This disc stays bolted to a robot arm and receives a small gripper, which is locked from the side. Datum: centre of the arm's face, z downward.

- Arm: M6 screws on 50 and 40 mm circles or M5 on 31.5 mm, all at 45° to x. M6 heads are 6 mm high on 11 × 1.6 mm washers. Dowels: 6 mm at x = 25 or −20, 5 mm at x = 15.75, up to 2.4 mm proud.
- Centring ring: 9.96 mm pilot, 2 mm long; M2 screws at y = ±7.
- Gripper: 39 mm head seating at z = 14; above it a 19.96 mm stud, 10.8 mm high. A 3 mm index pin is held here at x = −15, 6.5 mm deep.
- Lock: M8 × 1 screw from −y at z = 8. Its 8.6 mm head starts 23 mm from the axis and carries a ring that needs a 9 mm bore.
- Loads: 550 N seating force, 1.2 N m tilt.
- Room: 75 mm circle. Light. 800 a year.

Three bolt circles are the puzzle. Their clearance holes overlap, so I let them merge into four scalloped slots. Counterbores leave 5 mm of metal under the screws: 5 + 1.6 + 6 = 12.6 mm, which keeps the M6 heads 1.4 mm above the gripper's seat. The largest counterbore reaches 30.75 mm from the axis, so a 65 mm disc leaves a 1.75 mm rim.

It is turned from 6061-T6 for low mass, then milled and anodised. At 16 mm thick it has a 2 mm recess, 39.4 mm wide, round the gripper's head. The 20 mm stud bore is 11 mm deep, 0.2 mm more than the stud, so the head seats first. The 3 mm floor above it takes the ring's pilot and the M2 threads.

The side hole is 9 mm down to 21 mm from the axis, which leaves the screw's head 2 mm of travel. From there 11 mm of M8 × 1 thread runs to the stud bore.

The part in CadQuery (millimetres):

```python
"""Coupler. Here z points up: the arm's face is at z = 0 and the part hangs below it, down to z = -16; x and y are the brief's."""

import math
import cadquery as cq

EDGE, REAM_LEAD, TAP_LEAD = 0.4, 0.3, 0.2  # broken edges and lead-ins
REAM_STOCK = 0.2  # a reamed hole is drilled this much smaller
REAM_CLEAR = 0.6  # and this much deeper
CLEAR = {2: 2.4, 3: 3.4, 4: 4.5, 5: 5.5, 6: 6.6}
COUPLER_D, COUPLER_H, COUPLER_EDGE = 65, 16, 0.5
FLANGE_PATTERNS = [(25, 6, 11.5), (20, 6, 11.5), (15.75, 5, 9)]  # bolt radius, screw, counterbore
FLANGE_ANGLE = 45
FLANGE_GRIP = 5  # metal under the screws, of which M5 has no washers: on every bolt circle the heads stay 1.4 or more over the gripper's seat
FLANGE_DOWELS = [(25, 6), (-20, 6), (15.75, 5)]  # x, H7 hole
DOWEL_DEPTH = 2
RECESS_D, RECESS_DEPTH = 39.4, 2
COUPLER_FLOOR = 3  # over the stud
LOCK_Z, LOCK_BORE, LOCK_BORE_END = 8, 9, 21  # under the top face; the bore ends this far from the axis
INDEX_X, INDEX_L, INDEX_PROUD = -15, 10, 0.5  # the index pin is fast in the coupler, and the gripper's head has only one opening for it
SPIGOT_SCREW, SPIGOT_SCREW_Y = (2, 4), 7  # the centring ring's screws: size and length, and their place at +y and -y
PILOT_D = 10
STUD_D = 20
STUD_NECK = 12
LOCK_THREAD = 8
STEM_L = 50
STEM_HEAD_H = 3
PIN_PRESS = 2.98
BRACKET_WEB = 8.5
BLOCK_H = 16.5
COVER_T = 2.5
CLAMP_T, COLLAR_H = 5.5, 4
NECK_L = CLAMP_T + COLLAR_H
INJECTOR_L = 61
INJECTOR_DROP = 17
Z_ROOT = INJECTOR_DROP + INJECTOR_L
Z_SEAM = Z_ROOT + NECK_L
Z_FOOT = Z_SEAM + COVER_T + BLOCK_H + BRACKET_WEB
Z_HEAD = Z_FOOT + STEM_L
Z_INDEX = Z_HEAD - STEM_HEAD_H - INDEX_PROUD
INDEX_DEPTH = Z_INDEX + INDEX_L - Z_HEAD  # in the coupler
SPIGOT_HOLES = [(0, SPIGOT_SCREW_Y), (0, -SPIGOT_SCREW_Y)]


def point_length(d, angle=140):
    """Length of a drill's point."""
    return d / 2 / math.tan(math.radians(angle / 2))


def hole_tool(*steps, lead=EDGE, point=False):
    """A hole down from z = 0 in steps of (diameter, depth), with its lead-in and the drill's point."""
    first, (last, depth) = steps[0][0] / 2, steps[-1]
    outline, top = [(0, 0), (first + lead, 0)], lead
    for d, end in steps:
        outline += [(d / 2, -top), (d / 2, -end)]
        top = end
    outline.append((0, -depth - point * point_length(last)))
    return (
        cq.Workplane("XZ")
        .polyline(list(dict.fromkeys(outline)))
        .close()
        .revolve(360, (0, 0, 0), (0, 1, 0))
        .val()
    )


def reamed(d, depth, lead=REAM_LEAD):
    return hole_tool((d, depth), (round(d, 1) - REAM_STOCK, depth + REAM_CLEAR), lead=lead)


def facing(origin, outward):
    """The place of a hole or screw on a face that looks that way."""
    return cq.Plane(origin=origin, normal=outward).location


coupler = (
    cq.Workplane("XY")
    .circle(COUPLER_D / 2)
    .extrude(-COUPLER_H)
    .edges("%CIRCLE")
    .chamfer(COUPLER_EDGE)
)
recess = hole_tool((RECESS_D, RECESS_DEPTH))
coupler = coupler.cut(recess.moved(facing((0, 0, -COUPLER_H), (0, 0, -1))))
stud_bore = hole_tool((STUD_D, COUPLER_H - RECESS_DEPTH - COUPLER_FLOOR))
coupler = coupler.cut(stud_bore.moved(facing((0, 0, RECESS_DEPTH - COUPLER_H), (0, 0, -1))))
coupler = coupler.cut(hole_tool((PILOT_D, COUPLER_FLOOR)))

# three bolt patterns run together into four scalloped slots
for radius, screw, counterbore in FLANGE_PATTERNS:
    holes = (
        cq.Workplane("XY")
        .polarArray(radius, FLANGE_ANGLE, 360, 4)
        .circle(CLEAR[screw] / 2)
        .extrude(-COUPLER_H)
    )
    heads = (
        cq.Workplane("XY")
        .workplane(offset=-FLANGE_GRIP)
        .polarArray(radius, FLANGE_ANGLE, 360, 4)
        .circle(counterbore / 2)
        .extrude(-COUPLER_H)
    )
    coupler = coupler.cut(holes).cut(heads)

for x, d in FLANGE_DOWELS:
    coupler = coupler.cut(reamed(d, DOWEL_DEPTH, TAP_LEAD).moved(cq.Location((x, 0, 0))))
for x, y in SPIGOT_HOLES:
    screw_hole = hole_tool((SPIGOT_SCREW[0], COUPLER_FLOOR), lead=TAP_LEAD)
    coupler = coupler.cut(screw_hole.moved(cq.Location((x, y, 0))))
index_hole = reamed(PIN_PRESS, INDEX_DEPTH)
coupler = coupler.cut(index_hole.moved(facing((INDEX_X, 0, RECESS_DEPTH - COUPLER_H), (0, 0, -1))))
lock_hole = hole_tool(
    (LOCK_BORE, COUPLER_D / 2 - LOCK_BORE_END),
    (LOCK_THREAD, COUPLER_D / 2 - STUD_NECK / 2),
    lead=COUPLER_EDGE,
)
coupler = coupler.cut(lock_hole.moved(facing((0, -COUPLER_D / 2, -LOCK_Z), (0, -1, 0))))

result = coupler
```
